Each motor on a folding-arm drone is fed by a braided lead, about 9 mm across, that comes out of the arm's open end: a tube of 33 mm bore. The lead must be gripped there so that folding the arm never tugs at the electronics, and the tube must be closed against spray. Measured from the tube's axis, the lead's next stop lies 12 mm lower. Its ends already carry plugs, so it can't be threaded through a small hole. The parts run at 4,000 a year.

A plain rubber disc can do both jobs if it is thick enough to grip. I cut it from 8 mm EPDM sheet with a steel-rule die: the shape is flat, so a mould would add cost and nothing else.

The disc is 33.6 mm across for the 33 mm bore. Pushing it in squeezes it by 0.6 mm, which holds it in the tube and presses the rubber onto the lead.

The lead's hole is 9 mm and sits 6 mm below the axis, half way to where the lead goes next. That still leaves 6 mm of rubber under it. A slit runs from the hole down to the rim, so the lead is laid in from the side, plugs and all. The squeeze in the tube then holds the slit shut.

The slit is a single cut by one rule, with no width; the program draws it as a hairline of 0.05 mm, only to show where that rule goes. A slot 1 mm wide would need two rules, and in 8 mm sheet the sliver jams between them. Closing the gap would also use up 1 / π = 0.3 mm of the 0.6 mm squeeze. With the single cut, the whole squeeze is left for the grip.

The part in FreeCAD (millimetres):

```python
"""Arm bung, drawn flat: the tube's axis is z, and down on the drone is -y."""

import math

import FreeCAD as App
import Part
from FreeCAD import Vector

TUBE_WALL = 1
TUBE_D = 35
BUNG_T, BUNG_SQUEEZE, BUNG_HOLE, BUNG_HOLE_Z = 8, 0.6, 9, -6  # rubber bungs clamp the drive lead on both sides of the fold and close the tubes
BUNG_SLIT = 0.05  # a hairline that stands for a single cut by one rule, with no width
d = TUBE_D

r = d / 2 - TUBE_WALL + BUNG_SQUEEZE / 2
hole_r = BUNG_HOLE / 2
x = BUNG_SLIT / 2
y_rim = -math.sqrt(r**2 - x**2)
y_hole = BUNG_HOLE_Z - math.sqrt(hole_r**2 - x**2)

rim_right, rim_left = Vector(x, y_rim, 0), Vector(-x, y_rim, 0)
hole_right, hole_left = Vector(x, y_hole, 0), Vector(-x, y_hole, 0)

profile = Part.Wire([
    Part.Arc(rim_right, Vector(0, r, 0), rim_left).toShape(),
    Part.LineSegment(rim_left, hole_left).toShape(),
    Part.Arc(hole_left, Vector(0, BUNG_HOLE_Z + hole_r, 0), hole_right).toShape(),
    Part.LineSegment(hole_right, rim_right).toShape(),
])
disc = Part.Face(profile).extrude(Vector(0, 0, BUNG_T))

result = disc
Part.show(result)
```
